Outer basket of a pool robot's two-stage filter, 10,000 a year. It carries a sleeve of 60 µm polypropylene mesh, holds a coarse basket, and lifts out upward with 3 kg of wet debris. About 16 m³/h flows outward through it.

In mm: x from the middle, y behind the front axle, heights from the deck it stands on.
- Inlet duct: comes up through the floor, 163 x 22.8 outside, centred on y 32.5, 4.5 high.
- Room: y 16.6 to 162 and 190 wide (between guide ribs) at the deck, y 10.5 to 171 and 200 wide at the top, where it is 204 wide from y 60 on, 124 high with a 2 mm cover.
- Coarse basket: 191 x 146 at its rim, floor at 4.5. A chamber under its floor is open below, x ±81, y 23 to 57.5, with its roof at 23. It must go in one way round only. It has lifting ears 30 wide and 3 thick at y 128, and snap noses 12 wide at x ±70, height 119, front and rear.
- Cover: its latches hook under an edge at height 113, y 89.5, both sides.

The mesh is polypropylene, so the frame is PP too and the two weld together. PP also bears pool water and the flexing of snaps.

The basket is 196 x 151 mm at its rim and 122 mm high, with 2 mm walls that lean 1.5° for the mould and for easy lifting. Windows 35 mm wide fill all four sides in two rows and leave about 475 cm² open. The mesh goes inside, so the flow presses it against the bars instead of off them. The top edge of each middle side window is also what the cover's latches catch.

The hole in the floor fits the duct with about 0.3 mm round it, and its lower edge is chamfered to find the duct. Ribs carry the coarse basket at 4.5 mm. Two horns rise into the chamber under its floor; turned round, it would land on them and not go down. Notches in the rim take its ears, and four small windows its snap noses.

CAD program (build123d, mm):

```python
"""Fine basket. z is up from the pool's floor; the deck on which the basket stands is at z 92."""

import math
from build123d import *

THROAT, THROAT_TOP = (-80, 80, 22.6, 42.4), 96.5
BLOCK_TOP = 92
BASKET = (-98, 98, 14, 165)
BASKET_TOP = 214
BASKET_WALL = 2
BASKETS = {"fine": (0, BLOCK_TOP, 1.5), "coarse": (2.4, THROAT_TOP, 2)}  # set in by, floor, draft
CHIMNEY_TOP = 118
CHIMNEY_BACK = 57.5
LATCH_Y = 89.5
EAR_Y, BASKET_EAR, DETENT_X, DETENT_W, DETENT_Z = 128, (30, 3), 70, 12, 211


def tan(degrees):
    return math.tan(math.radians(degrees))


def outline(points, z=0.0, radius=0):
    """A polygon at height z; radius is one for all corners, or one for each."""
    face = Face(Wire.make_polygon([(x, y, z) for x, y in points]))
    for (x, y), r in zip(points, radius if isinstance(radius, list) else [radius] * len(points)):
        if r:
            face = face.fillet_2d(r, [face.vertices().sort_by_distance((x, y, z))[0]])
    return face.outer_wire()


def grown(points, by):
    """An anticlockwise polygon with its sides moved outward."""
    out = []
    for a, b, c in zip(points[-1:] + points[:-1], points, points[1:] + points[:1]):
        m, n = (Vector(q[1] - p[1], p[0] - q[0]).normalized() for p, q in ((a, b), (b, c)))
        way = (m + n) * (by / (1 + m.dot(n)))
        out.append((b[0] + way.X, b[1] + way.Y))
    return out


def ruled(*wires):
    return Solid.make_loft(wires, ruled=True)


def block(x0, x1, y0, y1, z0, z1, r=0, draft=1):
    """A box with round corners that has these sizes at z0 and narrows by its draft toward z1."""
    corners, lean = [(x0, y0), (x1, y0), (x1, y1), (x0, y1)], abs(z1 - z0) * tan(draft)
    return ruled(outline(corners, z0, r), outline(grown(corners, -lean), z1, r and max(r - lean, 0.3)))


def sideways(points, x0, x1):
    """A side outline, drawn in y and z, from x0 to x1."""
    return Solid.extrude(Face(Wire.make_polygon([(x0, y, z) for y, z in points])), (x1 - x0, 0, 0))


def slab(x0, x1, y0, y1, z0, z1):
    return Solid.make_box(abs(x1 - x0), abs(y1 - y0), abs(z1 - z0), Plane((min(x0, x1), min(y0, y1), min(z0, z1))))


def basket_body(kind, depth=0.0, z0=None, z1=BASKET_TOP):
    """A basket's outside, or a surface so deep inside it, between two heights."""
    inset, floor, draft = BASKETS[kind]
    x0, x1, y0, y1 = BASKET
    by = inset + depth + (BASKET_TOP - z1) * tan(draft)
    return block(x0 + by, x1 - by, y0 + by, y1 - by, z1, floor + depth if z0 is None else z0, 16 - by, draft)


def basket_frame(kind):
    x0, x1, y0, y1 = BASKET
    low, high = (CHIMNEY_TOP + 6 if kind == "coarse" else BLOCK_TOP + 11), BASKET_TOP - 9
    rows = [(low, (low + high) / 2 - 2.5), ((low + high) / 2 + 2.5, high)]
    with BuildPart() as frame:
        add(basket_body(kind))
        add(basket_body(kind, BASKET_WALL), mode=Mode.SUBTRACT)
        add([slab(x - 17.5, x + 17.5, y0 - 1, y1 + 1, *z) for x in (-60, -20, 20, 60) for z in rows], mode=Mode.SUBTRACT)
        add([slab(x0 - 1, x1 + 1, LATCH_Y + y - 17.5, LATCH_Y + y + 17.5, *z) for y in (-40, 0, 40) for z in rows], mode=Mode.SUBTRACT)
    return frame.part


def basket_ear(way, play=0.0):
    """A finger hold that reaches from the coarse basket over the fine one; with play, its notch."""
    (wide, thick), edge = BASKET_EAR, BASKET[1]
    return block(*sorted((way * (edge - 3.4), way * (edge + 2.5))), EAR_Y - wide / 2 - play, EAR_Y + wide / 2 + play, BASKET_TOP, BASKET_TOP - thick - play)


def detent_places():
    """In the front and the rear rim, with y pointing outward."""
    return [Pos(x, y, DETENT_Z) * Rot(0, 0, turn) for x in (-DETENT_X, DETENT_X) for y, turn in ((BASKET[2], 180), (BASKET[3], 0))]


x0, x1, y0, y1 = THROAT
with BuildPart() as basket:
    add(basket_frame("fine"))

    # Ribs on which the coarse basket stands, and two horns that enter its chimney, so that it goes in one way only
    add(block(x0 - 4, x1 + 4, CHIMNEY_BACK - 0.2, CHIMNEY_BACK + 2, BLOCK_TOP + 1, THROAT_TOP))
    add([block(x - 1, x + 1, 18, 150, BLOCK_TOP + 1, THROAT_TOP) for x in (x0 - 3, x1 + 3)])
    horn = sideways([(y1 + 4, BLOCK_TOP + 1), (CHIMNEY_BACK - 6, 110), (CHIMNEY_BACK - 3, 110), (CHIMNEY_BACK - 1.4, BLOCK_TOP + 1)], x0, x1)
    add([horn & block(x - 1, x + 1, y1, CHIMNEY_BACK, BLOCK_TOP + 1, 111) for x in (x0 + 3, x1 - 3)])

    # The hole for the throat with its chamfer, notches for the coarse basket's ears, and windows for its detents
    hole = [(x0, y0), (x1, y0), (x1, y1), (x0, y1)]
    add(ruled(*(outline(grown(hole, by), BLOCK_TOP + h, by + 2.7) for by, h in ((3, 0), (1.8, 1.2), (1.8, BASKET_WALL)))), mode=Mode.SUBTRACT)
    add([basket_ear(way, 0.3) for way in (1, -1)], mode=Mode.SUBTRACT)
    add([slab(-DETENT_W / 2 - 0.5, DETENT_W / 2 + 0.5, -3, 1, -1.4, 0.8).moved(place) for place in detent_places()], mode=Mode.SUBTRACT)

result = basket.part
```
